Ten a year. The wall closes the back of a robot's box and carries the joint that tows it. The joint can load it with 8 N m in pitch.

From the wall's middle, y to the robot's left, z up:

- Towing flange outside: 13.7 mm spigot, 1.8 mm long, at y = 0, z = 25.75; four M3 screws at 45° on a 37 mm circle round it.
- M16 cable gland at y = 57, z = 25.75.
- End walls: M2.5 threads at y = ±123, z = ±12 and ±36. Their inner faces are at y = ±119.
- Lid and floor lie at z = ±46.75. The floor has M3 clearance holes 10.2 mm inside the wall's outer face, at y = -85, 0 and 85, reached from below.
- Standoffs 5.5 mm across flats stand 19 mm inside the outer face.

A flat sheet held only at its two ends would twist under 8 N m, because almost 240 mm of it hangs free between the end walls. I fold it to a channel from 2 mm 5052-H32, an alloy that bends without cracking at a 2 mm inside radius.

The foot reaches 15 mm in from the outer face, short of the standoffs. It has three 4.25 mm holes, +0.08/-0, for self-clinching M3 nuts, so the floor's screws tie the lower edge down from below. Holes of the shank's nominal 4.2 mm would be 0.05 mm too small for the nuts. The top lip is 13 mm deep and stiffens the edge under the lid.

Both lips are 232 mm long and stop 3 mm short of each end wall. A relief of 2 x 4.5 mm at each end of a fold lets the lip bend while the end of the wall stays flat.

The 14 mm hole centres the flange's spigot, so its four screws can pass plain 3.4 mm holes. The gland gets 16.3 mm.

The part in build123d (millimetres):

```python
"""Coupling wall. From the wall's middle, x runs to the robot's left (the brief's y) and y runs up (the brief's z); z = 0 is the outer face, and the lips point into the box."""

from math import cos, radians, sin
from build123d import *

CLEAR = {2.5: 2.9, 3: 3.4, 4: 4.5}
CLINCH_HOLE = 4.25  # +0.08/-0, for an M3 self-clinching nut
BOX_Y = 254
BOX_H = 96
BOX_Z = 47
LID_T, FLOOR_T, WALL_T, END_T = 1, 1.5, 2, 8
WALL_H = BOX_H - LID_T - FLOOR_T
FLOOR_TOP = BOX_Z + FLOOR_T
BOX_MID = FLOOR_TOP + WALL_H / 2
EDGE_HOLES = (-36, -12, 12, 36)  # along each edge of an end wall
EDGE_Y = (BOX_Y - END_T) / 2
BOX_SCREW = 2.5
COUPLING_Z, COUPLING_PCD = 121, 37
PILOT_HOLE = 14
GLAND_Y, GLAND_HOLE = 57, 16.3
TOP_LIP, FOOT_LIP, LIP_L, BEND_R, RELIEF = 13, 15, 232, 2, (2, 4.5)  # a wall that carries a coupling is folded to a channel
LIP_SCREWS, LIP_SCREW_IN = (-85, 0, 85), 10.2  # its foot is screwed to the floor
CHARGE_AT, CHARGE_HOLE = (-100, 127), 12.2  # for a front wall with a charge socket; this wall has none


def polar(r, angle):
    return r * cos(radians(angle)), r * sin(radians(angle))


def circle_of(d, count=4, start=45):
    return [polar(d / 2, start + 360 * k / count) for k in range(count)]


def at_points(sketch, points):
    return [v for v in sketch.vertices() if any((Vector(v) - p).length < 1e-5 for p in points)]


def wall_holes():
    return [(side * EDGE_Y, z) for side in (-1, 1) for z in EDGE_HOLES]


def posts(middle, holes):
    return [(middle[0] + x, middle[1] + y) for x, y in holes]


def channel_holes(side, charge=False):
    """side is -1 for a back wall, and 1 for a front wall, which is its mirror image."""
    level = COUPLING_Z - BOX_MID
    holes = [((0, level), PILOT_HOLE), ((-side * GLAND_Y, level), GLAND_HOLE), *[(at, CLEAR[BOX_SCREW]) for at in wall_holes()]]
    return holes + [((-side * CHARGE_AT[0], CHARGE_AT[1] - BOX_MID), CHARGE_HOLE)] * charge


def bolt_holes():
    return posts((0, COUPLING_Z - BOX_MID), circle_of(COUPLING_PCD))


def reliefs():
    return [(a * (LIP_L + RELIEF[0]) / 2, b * (WALL_H - RELIEF[1]) / 2) for a in (-1, 1) for b in (-1, 1)]


holes = channel_holes(-1)

h = WALL_H / 2
with BuildPart() as wall:
    with BuildSketch(Plane.YZ) as section:
        Polygon((-h, 0), (h, 0), (h, TOP_LIP), (h - WALL_T, TOP_LIP), (h - WALL_T, WALL_T), (WALL_T - h, WALL_T), (WALL_T - h, FOOT_LIP), (-h, FOOT_LIP), align=None)
        fillet(at_points(section, [Vector(s * (h - WALL_T), WALL_T) for s in (-1, 1)]), BEND_R)
        fillet(at_points(section, [Vector(s * h, 0) for s in (-1, 1)]), BEND_R + WALL_T)
    extrude(amount=LIP_L / 2, both=True)
    with BuildSketch():  # the flat ends that lie on the end walls
        Rectangle(BOX_Y, WALL_H)
        Rectangle(LIP_L, WALL_H, mode=Mode.SUBTRACT)
        with Locations(reliefs()):  # a relief at each end of a fold
            Rectangle(*RELIEF, mode=Mode.SUBTRACT)
    extrude(amount=WALL_T)
    for at, d in holes + [(at, CLEAR[3]) for at in bolt_holes()]:
        with Locations(at):
            Hole(d / 2)
    with Locations([(x, -h, LIP_SCREW_IN) for x in LIP_SCREWS]):
        Cylinder(CLINCH_HOLE / 2, 3 * WALL_T, rotation=(90, 0, 0), mode=Mode.SUBTRACT)

result = wall.part
```
